Each meter has four electrical connections through its plastic rear plate, so 200,000 of these are needed a year.

- The plate is ABS, 2.8 mm thick at this point, with a slot 4.3 x 0.9 mm. Datum: the plate's rear face.
- Outside, the customer solders a wire and may pull on it with 20 N.
- Inside, a lead of up to 0.5 mm bare diameter is soldered 8.3 mm forward of the datum. The cover's inner face is at 11.8 mm.
- Current is at most 50 mA, at 12 V.
- It goes in from the rear and must not loosen or turn.
- Soldering heat must not reach the plate too freely.

Everything lies in one plane, so a flat blank does the whole job: brass strip 0.8 mm thick, stamped in a progressive die and tinned for soldering.

From the rear, the piece slides in until a step 6.4 mm wide meets the plate. A 4.2 mm grip fills the slot with 0.1 of play. Its shoulders stand out on the inside and are staked down to 6.2 mm wide. They then overlap the plate by 0.95 mm at each end, and 20 N over 2 x 0.95 x 0.8 mm is 13 MPa.

The outer tag is 2.8 mm wide and 7 long, with a 1.3 mm eye. The inner shank narrows to 2.2 mm, which slows the heat, and has a 0.8 mm eye at the lead's height. The plate can still soften, so solder quickly.

The model, in CadQuery:

```python
"""Terminal. Origin where the step bears on the back of the base; y runs into the case. Staking spreads the shoulders over the base."""

import cadquery as cq

EYE_D = 0.8
TERMINAL_T, TAG_W, TAG_L, TAG_EYE = 0.8, 2.8, 7, 1.3  # 2.8 x 0.8 solder tag
STEP_W = 6.4
STEP_L = 1.2
SHANK_W = 2.2
GRIP_W = 4.2
STAKE_H = 0.6
BLOCK_T = 2.8
LAMP_Z = 5.5
staked = True

eye = BLOCK_T + LAMP_Z
shoulders = (2 * GRIP_W - SHANK_W, STAKE_H) if staked else (GRIP_W, 2 * STAKE_H)


def bar(width, length, y=0):
    return cq.Workplane("XY", origin=(0, y, 0)).box(width, length, TERMINAL_T, centered=(True, False, False))


terminal = (
    bar(STEP_W, STEP_L, -STEP_L)
    .union(bar(TAG_W, STEP_L + TAG_L, -STEP_L - TAG_L))
    .union(bar(GRIP_W, BLOCK_T))
    .union(bar(SHANK_W, eye + SHANK_W / 2))
    .union(bar(*shoulders, BLOCK_T))
)
terminal = terminal.edges("|Z").edges("<Y or >Y").fillet(0.6)
terminal = (
    terminal.edges("|Z")
    .filter(lambda e: -STEP_L - 0.01 < e.Center().y < 0.01 and abs(abs(e.Center().x) - GRIP_W / 2) > 0.01)
    .fillet(0.25)
)
eyes = (
    cq.Workplane("XY")
    .moveTo(0, eye)
    .circle(EYE_D / 2)
    .moveTo(0, TAG_W / 2 + 0.4 - STEP_L - TAG_L)
    .circle(TAG_EYE / 2)
    .extrude(TERMINAL_T)
)

result = terminal.cut(eyes)
```
